Twenty tape reels stand side by side on a feeder cart, in lanes at 24 mm pitch. This part separates them and keeps them upright. Reels are up to 22.4 mm wide and must turn freely.

Four rods cross the lanes. From the rear one, measured forward and up, they are at (0, 0), (203, 10), (266, -12) and (165, -45) mm. The first three are 14 mm thick and carry 20 mm spacers, which set the lanes; the last is 12 mm and bare, and hangs in the dividers alone, which carry it and the reels' weight on it. A 330 mm reel rests on the spacers of the first two. A 178 mm reel drops between them onto the rear spacer and the 12 mm rod. A further 16 mm rod, at (227, 25), guides tape and must stay clear.

A spring presses the row together with about 19 N. A 1 kg reel leans with some 2 N on a 10 degree side slope. Static must drain to the rods. We use 3,150 a year, indoors.

Lane width decides the thickness: 1 mm sheet leaves 23 mm for a 22.4 mm reel, while 1.5 mm would leave only 0.1 mm of play. I laser-cut the divider flat from 304 stainless. It needs no paint, which would take up room and block the static path to the rods. Its smooth rolled surface lets reel flanges slide along it. The laser leaves sharp edges, which would cut hands and catch reels at the crest, so every divider then goes through a brush machine, which deburrs both faces and rounds all edges, also those of the holes, by about 0.2 mm. Fine brushes keep the faces smooth. The program draws the edges square, as the laser needs the full outline, and carries the rounding as a note.

The outline runs 11 mm outside the centres of the three 14 mm rods, just beyond the 10 mm radius of the spacers, so they bear on sheet all round. Between the two upper rods it rises to a crest that reaches about 63 mm up the side of a 330 mm reel. Below, it goes down past the bottom of a 178 mm reel, so both sizes are guided. Toward the front it narrows to a tail that passes the 16 mm tape rod with 3 mm to spare.

The rod holes are 0.3 mm oversize, so the dividers can slide when the spring presses them together.

The part in FreeCAD (millimetres):

```python
"""Divider. x runs across the lanes, y forward, z up.

The rods are entered at their places on the cart. The finished part has its origin
on the axis of the 12 mm rod, at mid-thickness; the rear rod is then at y -165, z 45.
"""

import FreeCAD as App
import Part
from FreeCAD import Vector

STACK_D, STACK_RODS = 14, [(-105, 294), (-308, 284), (-42, 272)]
TIE_D, TIE_ROD = 12, (-143, 239)
DIVIDER_T, DIVIDER_RIM, DIVIDER_CREST, DIVIDER_HEEL = 1, 11, [(-140, 322), (-280, 315)], [(-240, 210), (-150, 210)]

points = [STACK_RODS[0], *DIVIDER_CREST, STACK_RODS[1], *DIVIDER_HEEL, STACK_RODS[2]]
outline = Part.makePolygon([Vector(-DIVIDER_T / 2, y, z) for y, z in points + points[:1]])
profile = Part.Face(outline).makeOffset2D(DIVIDER_RIM)
plate = profile.extrude(Vector(DIVIDER_T, 0, 0))

holes = [(rod, STACK_D / 2 + 0.15) for rod in STACK_RODS] + [(TIE_ROD, TIE_D / 2 + 0.15)]
for (y, z), radius in holes:
    plate = plate.cut(Part.makeCylinder(radius, DIVIDER_T + 2, Vector(-DIVIDER_T / 2 - 1, y, z), Vector(1, 0, 0)))

# Drawn square for the laser; after cutting, deburr both faces and round all edges by about 0.2
result = plate.translated(Vector(0, -TIE_ROD[0], -TIE_ROD[1]))
Part.show(result)
```
